The pusher carries a pump's two syringe plungers along. In mm: x from its middle toward the syringes, y from the lead screw, z from the deck.
- Rods 9.98, y ±47.5, z 12; screw 7.94, z 12.
- Thrust 334 N, at up to z 47.5; 650 N when it stalls against a stop on one rod.
- End blocks have recesses from y ±36 outward, up to z 23.5, 22 deep.
- Split nut, from the left: 10.4 thick, y ±15, z 1.5 to 45.2 with its motion. Behind it a slide 8.9 thick, z 30 to 46, with its spring within y ±46. A 3 mm cover closes both; M3 at y ±20, z 7 and 24.
- Two 5 mm pins rise through the top at y ±15.5; the one at −15.5 stands on the slide and moves 6 inward.
- Plunger bracket: side tabs 3 thick, 109.3 apart inside, z 36 to 46 and 24 to 31; 4 mm cross shaft at x 10, z 41.
- 1,500 yearly.

Thrust acts up to 35.5 mm above the screw, 11.9 N m that would cock a short slider. So the body is 36 mm thick, but its two bearing housings are 77 mm long. Bushes pressed into both ends stand 61 mm apart between centres, and each carries 97 N, or up to 253 N at a stall. The housings start at y 38.5 and end at z 21, so they slip into the end blocks' recesses.

I mill it from 6061-T6 and anodise it. Both rod bores are cut through in one set-up, since any error between them binds. The nut and slide share one pocket from the left; its floor takes the infusing thrust, and its corners have a 4.2 mm radius for the cutter. An 11 mm hole lets the moving pin travel 6 mm and stops it at both ends. Side grooves 2.5 mm deep guide the bracket's tabs yet leave them proud, so the shaft can pinch them.

The part in build123d (millimetres):

```python
"""Pusher."""

from build123d import *

BLOCK_W = 114
EDGE = 0.8
LEAD_IN = 0.5
AXIS_Z = 12
ROD_Y = 47.5
HOLDER_W = 109
PUSHER_T = 36
PUSHER_LOW = 1.5
PUSHER_TOP = 58.5
SLEEVE_L = 77
SLEEVE_Y = 38.5
SLEEVE_TOP = 21
SLEEVE_EDGE = 4
BUSH_D = 12
GROOVES = [(-9.5, 36, 46), (-22, 24, 31)]  # for the bracket's tab and finger: from x, low, high
GROOVE_DEPTH, BEND_STEP = (BLOCK_W - HOLDER_W) / 2, 2.5  # the tab stands 0.5 proud of its groove
RECESS_AT, RECESS = (-12.5, 28.5), (9, 4, 6)
TAB_LIFT = 0.4
TAB_HOLE = (5, 12.1)
RELEASE = 6
NUT_W = 30
SCREW_WAY = 10
SLIDE_T, SLIDE_Z, SLIDE_WAY, POCKET_R = 9, (30, 46), 92, 4.2  # slide, slots and halves are greased
NUT_COVER_T, NUT_COVER_W, LEDGE, NUT_SCREWS = 3, 50, 2, [(y, z) for y in (-20, 20) for z in (7, 24)]
SPRING_Z = sum(SLIDE_Z) / 2
STEM_D = 5
STEM_Y = 15.5
POST_L = 22
STEM_TOP, STEM_WAY, STEM_WAY_Y = PUSHER_TOP + TAB_LIFT + TAB_HOLE[1], STEM_D + RELEASE, RELEASE / 2 - STEM_Y  # the way's wall stops the stem at both ends
BRACKET_R = 2.5
SHAFT_HOLE = 4.8
PLUNGER_SHAFT = (10, 41)
PITCH = {3: 0.5, 4: 0.7, 6: 1}
DOWN = (Align.CENTER, Align.CENTER, Align.MAX)
CUT = Mode.SUBTRACT
X = Vector(1, 0, 0)
Y = Vector(0, 1, 0)


def facing(way, x=0, y=0, z=0):
    """The place at x, y, z whose own z points this way."""
    return Location(Plane((x, y, z), Y if way.X else X, way))


def block(x, y, z, mode=Mode.ADD):
    """A box between two values of each of x, y and z."""
    with Locations((sum(x) / 2, sum(y) / 2, sum(z) / 2)):
        Box(*(abs(b - a) for a, b in (x, y, z)), mode=mode)


def drilled(d, depth, *places):
    with Locations(*places):
        Cylinder(d / 2, depth, align=DOWN, mode=CUT)


def tapped(d, depth, *places):
    """A blind thread, drilled three pitches deeper."""
    drilled(d, depth, *places)
    drilled(d - PITCH[d], depth + 3 * PITCH[d], *places)


def seat(d, depth, *places):
    """A fitted bore with a lead-in."""
    drilled(d, depth, *places)
    with Locations(*places):
        Cone(d / 2, d / 2 + LEAD_IN, LEAD_IN, align=DOWN, mode=CUT)


def rounded(*corners):
    """A flat outline through corners (x, y) or (x, y, radius)."""
    with BuildSketch() as outline:
        Polygon(*[c[:2] for c in corners], align=None)
        for x, y, r in (c for c in corners if len(c) > 2):
            fillet(outline.vertices().sort_by_distance((x, y, 0))[0], r)
    face = outline.face()
    return face if face.normal_at().Z > 0 else -face


def symmetric(*half):
    """The same, from its half on the +x side."""
    return rounded(*half, *[(-c[0], *c[1:]) for c in half[::-1]])


def nut_cover_outline(play=0):
    """In y and z: a T over the ways of the slide and the nut."""
    stem, bar, low, high = NUT_COVER_W / 2 - play, SLIDE_WAY / 2 + LEDGE - play, SLIDE_Z[0] - LEDGE + play, SLIDE_Z[1] + LEDGE - play
    return symmetric((stem, PUSHER_LOW), (stem, low), (bar, low, POCKET_R), (bar, high, POCKET_R))


x, y = PUSHER_T / 2, BLOCK_W / 2
with BuildPart() as pusher:
    block((-x, x), (-y, y), (PUSHER_LOW, PUSHER_TOP))
    chamfer(pusher.edges().group_by(Axis.Z)[-1], EDGE)
    for s in (-1, 1):
        with BuildSketch(Plane.YZ):
            add(rounded((s * SLEEVE_Y, PUSHER_LOW), (s * y, PUSHER_LOW), (s * y, SLEEVE_TOP), (s * (SLEEVE_Y + SLEEVE_EDGE), SLEEVE_TOP), (s * SLEEVE_Y, SLEEVE_TOP - SLEEVE_EDGE)))
        extrude(amount=SLEEVE_L / 2, both=True)
        seat(BUSH_D, SLEEVE_L, *[facing(e * X, e * SLEEVE_L / 2, s * ROD_Y, AXIS_Z) for e in (-1, 1)])
        for start, low, high in GROOVES:
            for left, r, depth in ((start, 3, GROOVE_DEPTH), (x - BEND_STEP, 1.5, GROOVE_DEPTH + BRACKET_R)):  # the second is room for the bend
                with BuildSketch(Plane.XZ.offset(-s * y)):
                    add(rounded((left, low, r), (x + 1, low), (x + 1, high), (left, high, r)))
                extrude(amount=depth, both=True, mode=CUT)
        with BuildSketch(Plane.XZ.offset(-s * y)):  # recess at the end of the finger's groove
            with Locations(RECESS_AT):
                SlotOverall(*RECESS[:2])
        extrude(amount=RECESS[2], both=True, mode=CUT)
    drilled(SCREW_WAY, PUSHER_T, facing(X, x, 0, AXIS_Z))
    drilled(SHAFT_HOLE, BLOCK_W, facing(Y, PLUNGER_SHAFT[0], y, PLUNGER_SHAFT[1]))
    with BuildSketch(Plane.YZ.offset(-x)):
        add(nut_cover_outline())
    extrude(amount=NUT_COVER_T, mode=CUT)
    with BuildSketch(Plane.YZ.offset(-x)):
        with Locations((0, SPRING_Z)):
            RectangleRounded(SLIDE_WAY, SLIDE_Z[1] - SLIDE_Z[0], POCKET_R)
    extrude(amount=x + SLIDE_T / 2, mode=CUT)
    block((-x, -SLIDE_T / 2), (-NUT_W / 2, NUT_W / 2), (0, SPRING_Z), CUT)
    tapped(3, 7, *[facing(-X, NUT_COVER_T - x, *at) for at in NUT_SCREWS])
    drilled(STEM_WAY, PUSHER_TOP - SLIDE_Z[1], (0, STEM_WAY_Y, PUSHER_TOP))
    drilled(STEM_D, PUSHER_TOP - STEM_TOP + POST_L, (0, STEM_Y, PUSHER_TOP))

result = pusher.part
```
